A harvester head's roller arm swings on a 60 mm pin, and the pin's front end sits in a 20 mm steel plate that takes up to 84 kN there, changing in size and direction as the stem is fed back and forth. We need a reinforcement on the front face of that plate. It must also give a thread to the M12 x 20 screw of the pin's keeper, an 8 mm plate lying flat on the reinforcement. Measured from the pin axis, that screw is 12.5 mm outboard and 58.7 mm up. The front plate ends 52 mm outboard of the axis. An opening starts 77 mm above it; inboard at the pin's level the plate is clear for 280 mm. Left and right arms both need one, 300 a year, out among mud and bark.

On the 20 mm plate alone the pin would press with 84 kN / (60 × 20) = 70 MPa, and a load that keeps shifting at that level hammers a hole oval. Another 15 mm brings it to 40 MPa. The same 15 mm suits the keeper: its screw reaches 20 − 8 = 12 mm in and stays inside the thread.

The piece is laser cut from S355, which welds to the front plate without trouble. Its radius round the pin is 48 mm, leaving 4 mm of plate outboard for the weld. A 17 mm radius carries the keeper's screw. Its top comes within 77 − 58.7 − 17 = 1.3 mm of the opening's level; where the opening runs over it, as on the left side, that is too little for a fillet, and the weld breaks off for about 25 mm. A tapered tail runs 175 mm inboard and lengthens the weld.

The pin hole is bored after welding, in line with the plate behind it, and the thread is cut then too. Its core hole must be drilled 5 mm on into that plate: in a hole that stops at 15 mm, a tap's lead of up to 3 × 1.75 = 5.3 mm can leave only 9.7 mm of full thread, and the screw would jam before it holds the keeper. The outline has no bends or countersinks, so one cut piece turned over serves the other side.

The part in CadQuery (millimetres):

```python
"""Pivot doubler of the right arm. x runs outboard and y up, the pin axis is at (368, 1145), and z = 0 lies on the front plate."""

import math
import cadquery as cq

DOUBLER_T = 15
KEEPER_REACH = 60
KEEPER_ANGLE = 78
BIG_PIN = 60
ARM_X = 368
ARM_Z = 1145


def polar(r, angle, about=(0, 0)):
    return (about[0] + r * math.cos(math.radians(angle)), about[1] + r * math.sin(math.radians(angle)))


def wrap(circles):
    """The closed outline of a belt that runs anticlockwise round circles (x, y, r)."""
    ways = [math.degrees(math.atan2(b[1] - a[1], b[0] - a[0]) + math.asin((a[2] - b[2]) / math.dist(a[:2], b[:2])))
            for a, b in zip(circles, circles[1:] + circles[:1])]
    outline = cq.Workplane("XY")
    for k, (x, y, r) in enumerate(circles):
        sweep = (ways[k] - ways[k - 1]) % 360
        start, middle, end = [polar(r, ways[k - 1] - 90 + sweep * f, (x, y)) for f in (0, 0.5, 1)]
        outline = outline.lineTo(*start) if k else outline.moveTo(*start)
        outline = outline.threePointArc(middle, end)
    return outline.close()


ARM_PIVOT = (ARM_X, ARM_Z)
ARM_KEEPER_SCREW = polar(KEEPER_REACH, KEEPER_ANGLE, ARM_PIVOT)

result = (
    wrap([(*ARM_PIVOT, 48), (*ARM_KEEPER_SCREW, 17), (203, 1166, 10)])
    .extrude(DOUBLER_T)
    .faces(">Z")
    .workplane(origin=(0, 0, 0))
    .pushPoints([ARM_PIVOT])
    .hole(BIG_PIN)
    .faces(">Z")
    .workplane(origin=(0, 0, 0))
    .pushPoints([ARM_KEEPER_SCREW])
    .hole(12)
)
```
